A smoke hose runs along a robot's forearm in clamps, and this is the plain half of such a clamp, opposite the half that holds the hose. It embraces half of a painted tube 80 mm in diameter and is drawn to the other half by two M3 × 12 socket screws, 47 mm to each side of the tube's axis, with their heads on this half; the other half has 3 mm of plastic in front of its 4 mm lock nuts, and 1 mm must stay open between the halves so that they grip. Together they also hide a ring of countersunk screws, 7.2 mm across, in the tube; someone may pull the hose away from the arm with 150 N, and the yearly need is 400.

A pull on the hose puts this half in tension round the tube, 75 N in each leg. I print it in ASA, lying flat, so that the beads run round the tube along that tension. The ring is 3.5 mm thick and 18 mm wide, so the tension is 75 / (3.5 × 18) = 1.2 MPa. The screw lies 5.25 mm outside the ring's middle, which adds at most 75 × 5.25 / 37 = 11 MPa of bending.

The width also covers the tube's screws, with 5.4 mm to spare on each side of their heads.

Each end has a lug 7 mm thick with a 3.4 mm hole. The screw's head is sunk 3 mm into a 6 mm pocket, so it doesn't catch sleeves, and 4 mm of plastic stays under it. The screw then passes 4 + 1 + 3 = 8 mm before the nut and fills all 4 mm of it.

The half stops 0.5 mm short of the tube's middle plane, which is its share of the 1 mm gap. The corners between ring and lugs are rounded by 1.5 mm.

The model, in CadQuery:

```python
"""Forearm clamp strap."""

import math
import cadquery as cq

FORE_TUBE_D = 80
CLAMP_WIDTH = 18
CLAMP_WALL = 3.5
CLAMP_LUG = 7.5
CLAMP_SLIT = 1
CLAMP_SCREW_AT = 7
HEAD_SUNK = 3  # in the clamps' lugs
CLEAR = {2.5: 2.9, 3: 3.4, 4: 4.5, 5: 5.5, 6: 6.6, 8: 9}


def clamp_outline(tube_d):
    """Half a clamp, on +x of the slit."""
    r = tube_d / 2
    outer = r + CLAMP_WALL
    slit = CLAMP_SLIT / 2
    end = r + CLAMP_SCREW_AT + 4.5
    neck = math.sqrt(outer**2 - CLAMP_LUG**2)
    mouth = math.sqrt(r**2 - slit**2)
    return (
        cq.Workplane("XY")
        .moveTo(slit, mouth)
        .lineTo(slit, end)
        .lineTo(CLAMP_LUG, end)
        .lineTo(CLAMP_LUG, neck)
        .threePointArc((outer, 0), (CLAMP_LUG, -neck))
        .lineTo(CLAMP_LUG, -end)
        .lineTo(slit, -end)
        .lineTo(slit, -mouth)
        .threePointArc((r, 0), (slit, mouth))
        .close()
    )


def clamp_holes(tube_d):
    return [(side * (tube_d / 2 + CLAMP_SCREW_AT), CLAMP_WIDTH / 2) for side in (1, -1)]


tube_d = FORE_TUBE_D

piece = clamp_outline(tube_d).extrude(CLAMP_WIDTH)
# between ring and lugs
piece = piece.edges("|Z").edges(">X").edges("not (>Y or <Y)").fillet(1.5)
# the lugs' outer corners
piece = piece.edges("|Z").edges(">Y or <Y").edges(">X").fillet(1)

screws = cq.Workplane("YZ").pushPoints(clamp_holes(tube_d)).circle(CLEAR[3] / 2).extrude(CLAMP_LUG)
heads = (
    cq.Workplane("YZ")
    .workplane(offset=CLAMP_LUG - HEAD_SUNK)
    .pushPoints(clamp_holes(tube_d))
    .circle(3)
    .extrude(CLAMP_LUG)
)

result = piece.cut(screws).cut(heads)
```
